Close the cable end of a small transducer so that it is splash-tight to IP65 and can be opened for repair.

The housing's end is a flat ring, 40 mm outside, with a 28 mm bore that has a lead-in 1 mm long opening to 28.8 mm. It has three M3 threads, equally spaced on a 34 mm circle and 6.5 mm deep.

A bought cable plug sits on the axis. It has an M12 × 1 tail 14 mm long and a hexagonal flange 19 mm over its corners, with its own O-ring in a groove from 12 to 16 mm under the flange. The ring needs a smooth flat face. Inside, the tail must stand out exactly 6 mm for a lock nut 26 mm across, which needs a flat seat.

People lean on the cable: allow 100 N sideways, 13.5 mm outside your outer face. Yearly need: 1,500.

The plug's 14 mm tail less 6 mm for the nut leaves 8 mm of cap. I divide it into a 3 mm disc, 40 mm across, and a 5 mm spigot, and tap M12 × 1 right through, so the plug has 8 mm of thread.

The 27.94 mm spigot centres the cap and carries a 25 × 1.5 mm O-ring. Its groove is 2 mm wide with a 25.6 mm floor, so the cord is squeezed from 1.5 to 1.2 mm, or 20%. It starts 1.5 mm in, past the housing's lead-in.

Three 3.4 mm holes clear M3 × 8 screws, which reach 5 mm into the threads. The sideways load tips the cap with 100 × 16.5 = 1,650 N mm, about 37 N on the worst screw. The heads, 5.5 mm wide, overhang the 0.5 mm rim chamfer by 0.25 mm, which I accept to keep the rim soft to the hand.

It is turned from 304 bar, then drilled and passivated. Both flat faces are turned.

The model, in FreeCAD:

```python
"""End cap."""

import math

import FreeCAD as App
import Part
from FreeCAD import Vector

BODY_D = 40
RIM_CHAMFER = 0.5
SLIP = 0.06  # play of a spigot in its bore
MOUTH_D = 28
SEAM_BREAK = 0.1
CAP_T = 3
CAP_SCREWS = 3
CAP_CIRCLE = 34
CAP_SPIGOT_L = 5
GLAND_DEEP = 1.2
GLAND_W = 2
GROOVE_D, GROOVE_AT = MOUTH_D - 2 * GLAND_DEEP, 2.5
TAIL_THREAD = 12
M3 = {"d": 3, "pitch": 0.5, "clear": 3.4, "tapped": 6.5, "drilled": 8.5}
CAP_ANGLES = [2 * math.pi * i / CAP_SCREWS for i in range(CAP_SCREWS)]
CAP_HOLES = [Vector(math.cos(a), math.sin(a), 0) * (CAP_CIRCLE / 2) for a in CAP_ANGLES]


def rim(part, d, z):
    """The circular edge of diameter d at height z."""
    circles = [e for e in part.Edges if isinstance(e.Curve, Part.Circle)]
    return [e for e in circles if abs(2 * e.Curve.Radius - d) < 0.001 and abs(e.Curve.Center.z - z) < 0.001]


def hole(d, at):
    """A cutter of diameter d through the whole cap."""
    return Part.makeCylinder(d / 2, CAP_SPIGOT_L + CAP_T + 2, at - Vector(0, 0, CAP_SPIGOT_L + 1))


spigot = Part.makeCylinder((MOUTH_D - SLIP) / 2, CAP_SPIGOT_L, Vector(0, 0, -CAP_SPIGOT_L))
# O-ring groove
groove_base = Vector(0, 0, -GROOVE_AT - GLAND_W / 2)
groove = Part.makeCylinder(MOUTH_D / 2, GLAND_W, groove_base)
groove = groove.cut(Part.makeCylinder(GROOVE_D / 2, GLAND_W, groove_base))
spigot = spigot.cut(groove)

cap = spigot.fuse(Part.makeCylinder(BODY_D / 2, CAP_T)).removeSplitter()
cap = cap.cut(hole(TAIL_THREAD, Vector(0, 0, 0)))
for p in CAP_HOLES:
    cap = cap.cut(hole(M3["clear"], p))
cap = cap.makeChamfer(RIM_CHAMFER, rim(cap, BODY_D, CAP_T) + rim(cap, MOUTH_D - SLIP, -CAP_SPIGOT_L))
cap = cap.makeChamfer(SEAM_BREAK, rim(cap, BODY_D, 0))

result = cap
Part.show(result)
```
